- Carries heat from a processor to two fin towers, one at each end. Worst case is 130 W shared by six such pipes, about 22 W, at 75 °C.
- Datum: centre of the cooler's contact face; z up, y along the pipe's run in the base.
- Base: a groove at x = 10.95, 32 mm long, with a 6.05 mm mouth and a 6.4 mm belly centred at z = 1.5. The pipe is pressed flat in it, and 0.2 mm is then skimmed off the face.
- Fins: collars of 5.9 mm bore at x = 26, y = ±29, from z = 34 up. They are pushed on from the top.
- Top plate: 8 mm holes, upper face at z = 120.8.
- Room: a mounting ring surrounds the base, with a 70 mm bore, up to z = 8.
- 200,000 needed a year.

Moving 22 W over this distance through a thin section calls for a sealed pipe with water boiling inside. The tube is copper, 6 mm outside with a 0.5 mm wall, and 0.4 mm of copper powder is sintered on its bore as the wick. That leaves a 4.2 mm vapour passage.

It is filled, pumped empty, welded and tested while straight, then bent. All bends have a 12 mm centre-line radius, two diameters. The lower bends turn up at y = ±26, inside the legs at ±29, to stay within the ring's bore. From there the pipe slants out to x = 26 and stands upright before the first fin.

In the groove it is pressed flat, and swells into the belly over 28 mm. The flat underside runs on into both lower bends, to y = ±22, about 44 mm in all. Left round there, the pipe would stand up to 1.5 mm below the contact face, and the skim would cut it open. The skim leaves 0.3 mm of tube wall under the wick, the thinnest place.

Both tips stand 9.5 mm above the plate, and one is necked to 3.6 mm for the last seal. Neither is wider than the tube, so the fins pass over them.

The model, in OpenSCAD:

```openscad
// Middle heat pipe.

$fn = 96;
eps = 0.01;

LID_Z = 7.5; // top of the processor over the motherboard, 6.5 to 8.2 by its socket
BASE_L = 32;
GROOVE_PITCH = 7.3;
GROOVE_Z = 1.5;
MOUTH_W = 6.05;
BELLY_D = 6.4;
SKIM = 0.2; // cut from ribs and pipes together, once the pipes are pressed in
TOWER_Y = 29;
STACK_Z = 39.5;
FINS = 40;
FIN_PITCH = 2.2;
PIPE_D = 6;
PIPE_BEND_R = 12;
TUBE_WALL = 0.5;
WICK_T = 0.4; // the wick, which draws the water back, is copper powder sintered onto the tube's bore
PIPE_WALL = TUBE_WALL + WICK_T; // sintering makes one piece of both; the wick's pores are left out
LEG_X = 15.7;
LEG_PITCH = 10.3;
KNEE_Z = 35.5;
HEEL_Y = 26; // the lower bends stand in from the towers, clear of the ring on the lowest processor
TIP_H = 9.5;
NECK_D = 3.6;
PLATE_Z = STACK_Z + FINS * FIN_PITCH;
PLATE_T = 0.8;

function unit(v) = v / norm(v);

// Distance from a corner to the ends of the arc that rounds it.
function reach(before, corner, after, radius) =
    radius / tan(acos(unit(before - corner) * unit(after - corner)) / 2);

// Points of the arc that rounds a corner of a flat profile.
function rounded(before, corner, after, radius, steps = 16) =
    let (
        back = unit(before - corner),
        ahead = unit(after - corner),
        length = reach(before, corner, after, radius),
        centre = corner + unit(back + ahead) * norm([radius, length]),
        spoke = corner + back * length - centre,
        start = atan2(spoke.y, spoke.x),
        turn = sign(cross(-back, ahead)) * (180 - acos(back * ahead))
    )
    [for (i = [0:steps])
        let (a = start + turn * i / steps)
        centre + radius * [cos(a), sin(a)]];

// A body of revolution about z; the corners listed in rounds take the radius.
module turned(origin, profile, rounds, radius) {
    section = [for (k = [0:len(profile) - 1])
        each len(search(k, rounds)) > 0
            ? rounded(profile[k - 1], profile[k], profile[k + 1], radius)
            : [profile[k]]];
    translate(origin)
        rotate_extrude()
            polygon(section);
}

// Corners of pipe k, counted from the middle, as far as the top plate.
function pipe_line(k) =
    let (
        groove = (k + 0.5) * GROOVE_PITCH,
        leg = LEG_X + k * LEG_PITCH,
        side = [
            [leg, TOWER_Y, PLATE_Z + PLATE_T - LID_Z],
            [leg, TOWER_Y, KNEE_Z - LID_Z],
            [groove, HEEL_Y, GROOVE_Z]
        ]
    )
    [
        for (p = side) [p.x, -p.y, p.z],
        for (i = [2:-1:0]) side[i]
    ];

module bent_rod(line, diameter, radius) {
    last = len(line) - 1;
    reaches = [for (i = [0:last])
        i == 0 || i == last ? 0 : reach(line[i - 1], line[i], line[i + 1], radius)];

    // straight lengths
    for (i = [0:last - 1]) {
        ahead = unit(line[i + 1] - line[i]);
        length = norm(line[i + 1] - line[i]) - reaches[i] - reaches[i + 1];
        translate(line[i] + ahead * (reaches[i] - eps))
            rotate([0, acos(ahead.z), atan2(ahead.y, ahead.x)])
                cylinder(h = length + 2 * eps, d = diameter);
    }

    // bends
    for (i = [1:last - 1]) {
        back = unit(line[i - 1] - line[i]);
        ahead = unit(line[i + 1] - line[i]);
        centre = line[i] + unit(back + ahead) * norm([radius, reaches[i]]);
        u = unit(line[i] + back * reaches[i] - centre);
        v = -back;
        w = cross(u, v);
        multmatrix([
            [u.x, v.x, w.x, centre.x],
            [u.y, v.y, w.y, centre.y],
            [u.z, v.z, w.z, centre.z],
            [0, 0, 0, 1]
        ])
            rotate_extrude(angle = 180 - acos(back * ahead))
                translate([radius, 0])
                    circle(d = diameter);
    }
}

// All of the pipe that lies deeper than inset under its skin, without the tips.
module pipe_body(line, inset) {
    groove = line[2].x;
    half_length = BASE_L / 2 - 2 - inset;
    difference() {
        union() {
            bent_rod(line, PIPE_D - 2 * inset, PIPE_BEND_R);
            // The round tube passes the groove's mouth; pressed flat, it swells into the belly and the ribs grip it.
            translate([groove, 0, GROOVE_Z])
                rotate([90, 0, 0])
                    cylinder(h = 2 * half_length, r = BELLY_D / 2 - inset, center = true);
            translate([groove, 0, 0])
                cube([MOUTH_W - 2 * inset, 2 * half_length, 2 * GROOVE_Z], center = true);
        }
        // pressed flat in its groove and skimmed
        translate([-100, -100, max(inset - SKIM, 0) - 10])
            cube([200, 200, 10]);
    }
}

module pipe_solid(line, inset) {
    r = PIPE_D / 2 - inset;
    neck = NECK_D / 2 - inset;
    top = TIP_H - inset;
    pipe_body(line, inset);
    // blunt tip
    turned(line[0], [[0, 0], [r, 0], [r, TIP_H - 4.5], [neck, top], [0, top]], [3], 0.6);
    // necked tip, the last seal
    turned(
        line[len(line) - 1],
        [[0, 0], [r, 0], [r, 2], [neck, 5.5], [neck, top], [0, top]],
        [2, 3, 4],
        neck - 0.2
    );
}

module middle_pipe() {
    middle_line = pipe_line(1);
    difference() {
        pipe_solid(middle_line, 0);
        pipe_solid(middle_line, PIPE_WALL);
    }
}

middle_pipe();
```
